All positions are from the front mouth of this sliding sleeve, which carries a tailstock's centre.

- Front: takes Morse 2 shanks (DIN 228), 64 mm plain or 75 mm tanged, 13.5 across the tang.
- Outside: slides in an anodised aluminium bore of 24.99 mm.
- Rear: holds a bronze nut, 15.97 across and 20 long, its rear face at 110. Two opposed 3 x 6 spring pins at 105 hold it.
- An M10 feed screw comes through the nut, as far forward as 61.5.
- A fixed 5.5 mm dog, reaching 2.2 mm into the sleeve, stops it turning. Its centre moves from 65.5 to 100.5, where it must stop the advance.
- On the same side a 6.6 mm pad clamps with 1,560 N, its centre moving from 23 to 58.
- Thrust up to 4,200 N; chips and dust.
- 3,000 a year.

Tapers are changed often and chips get on the slide, so both faces must be hard: C45, turned, hardened and ground. The outside is 24.96 mm, for 0.03 of play.

The taper starts at 17.78 mm and runs out at 65.6 deep into a 14.5 mm bore, so the grinding wheel has room. That bore is 78 deep, which clears a 75 mm tanged shank. An 11 mm passage then clears the screw by 0.5 a side.

The nut's seat is 16 mm across and ends in a shoulder at 90. Thrust presses the nut on this shoulder, not on the pins: 4,200 N over 81 mm² is 52 N/mm².

The groove is 5.6 wide and 2.5 deep, from 61.7 to 103.25. Its rear end meets the dog at full advance. Its front end stays 0.4 mm clear of the pad's furthest edge. The wall between groove and nut is 2 mm.

CAD program (CadQuery, mm):

```python
"""Quill."""

from math import radians, tan
import cadquery as cq

PLAY = 0.03
ANODISE = 0.01  # the bore is anodised against wear, which closes it by so much
EDGE, BREAK = 0.5, 0.3
CARBIDE_POINT = 140
BODY_L = 115
BORE_D = 25
GUIDE_AT = 57.5
MT2_D = 17.78
MT2_TAPER = 0.05
QUILL_D, QUILL_OUT = BORE_D - ANODISE - PLAY, 13
QUILL_L = 110
STROKE = 35
RUNOUT_D, SOCKET_DEPTH, PASSAGE_D = 14.5, 78, 11  # clears a tanged shank, 75 long and 13.5 across the tang
GROOVE_W, GROOVE_DEPTH, GROOVE_OVERRUN = 5.6, 2.5, 1
NUT_D, NUT_L = 16, 20  # the nut slips in against a shoulder; two pins hold it, and punch through to free it
PIN_D = 3
PIN_AT = 5
PIN_MOUTH = 3.8
SPIGOT_L = 12.5
RECESS_DEPTH = 6.5
FLANGE_T = 1
COLLAR_T = 6
DOG_D = 5.5
FRONT, REAR = -BODY_L / 2, BODY_L / 2
QUILL_X = FRONT - QUILL_OUT
COLLAR_X = REAR - SPIGOT_L + RECESS_DEPTH - FLANGE_T
RETRACT = COLLAR_X - COLLAR_T - QUILL_X - QUILL_L
ADVANCE = STROKE - RETRACT
GROOVE_FROM = QUILL_OUT + GUIDE_AT - RETRACT - GROOVE_OVERRUN
GROOVE_TO = QUILL_OUT + GUIDE_AT + ADVANCE - (GROOVE_W - DOG_D) / 2
TAPER_END = (MT2_D - RUNOUT_D) / MT2_TAPER


def morse_r(depth):
    """Radius of the taper so far in from the gauge line."""
    return (MT2_D - MT2_TAPER * depth) / 2


def point_length(d, angle):
    """Length of a drill's point."""
    return d / 2 / tan(radians(angle / 2))


r, seat = QUILL_D / 2, QUILL_L - NUT_L
quill = (
    cq.Workplane("XZ")
    .polyline([
        (morse_r(BREAK), BREAK), (morse_r(0) + BREAK, 0), (r - EDGE, 0), (r, EDGE), (r, QUILL_L - EDGE), (r - EDGE, QUILL_L),
        (NUT_D / 2 + EDGE, QUILL_L), (NUT_D / 2, QUILL_L - EDGE), (NUT_D / 2, seat), (PASSAGE_D / 2, seat),
        (PASSAGE_D / 2, SOCKET_DEPTH + point_length(RUNOUT_D - PASSAGE_D, CARBIDE_POINT)),
        (RUNOUT_D / 2, SOCKET_DEPTH), (RUNOUT_D / 2, TAPER_END),
    ])
    .close()
    .revolve(360, (0, 0), (0, 1))
)
groove = (
    cq.Workplane("XZ", origin=(0, r, (GROOVE_FROM + GROOVE_TO) / 2))
    .slot2D(GROOVE_TO - GROOVE_FROM + GROOVE_W, GROOVE_W, 90)
    .extrude(GROOVE_DEPTH)
)
quill = quill.cut(groove)
for side in (1, -1):
    pin_plane = cq.Plane(origin=(side * r, 0, QUILL_L - PIN_AT), xDir=(0, 1, 0), normal=(side, 0, 0))
    quill = quill.copyWorkplane(cq.Workplane(pin_plane)).cskHole(PIN_D, PIN_MOUTH, 90, depth=r)

result = quill
```
